At both ends of its stroke our gripper's piston needs a soft stop. Each stop has 1.5 mm of length in a 25 mm bore.

The front one rides on an 11.9 mm rod, ahead of the piston, and meets a flat wall with a 12 mm rod hole, 12.6 mm wide at its chamfer. The rear one sits on an 11.9 mm boss behind a 12.7 mm bead, and meets a piston face with a 13.5 mm recess, 14.1 mm wide at its chamfer. Neither may work loose.

Air enters at the edge of the bore and must be able to push on the piston from rest. Steady load is 344 N in front and 265 N at the rear; an empty stroke may peak near 800 N. Lithium grease is present, at 5 to 50 °C. Four thousand a year in all.

One flat ring can do both jobs, since rod and boss have the same diameter. It is cut from 1.5 mm nitrile strip on a steel-rule die, a cheap tool with no mould to pay for. Nitrile stands the lithium grease.

The hole is 11.4 mm, so the ring is stretched about 4% and grips its seat without glue; at the rear the bead also holds it.

The outside is 17.6 mm. That covers 243 of the piston's 491 mm², so when the piston rests on the rubber, air still reaches half of its face and can start it.

At the front the ring bears about 2.9 MPa (344 N on 119 mm², outside the hole's chamfer). At the rear the recess and its chamfer leave 87 mm² in contact, so 265 N gives 3.0 MPa and an 800 N blow about 9 MPa.

The part in OpenSCAD (millimetres):

```openscad
// Bumper.

$fn = 96;

bumper_od = 17.6;  // one stretched onto the rod, one onto the cap; half the piston stays open to the air
bumper_id = 11.4;
bumper_t = 1.5;

module bumper() {
    linear_extrude(height = bumper_t)
        difference() {
            circle(d = bumper_od);
            circle(d = bumper_id);
        }
}

bumper();
```
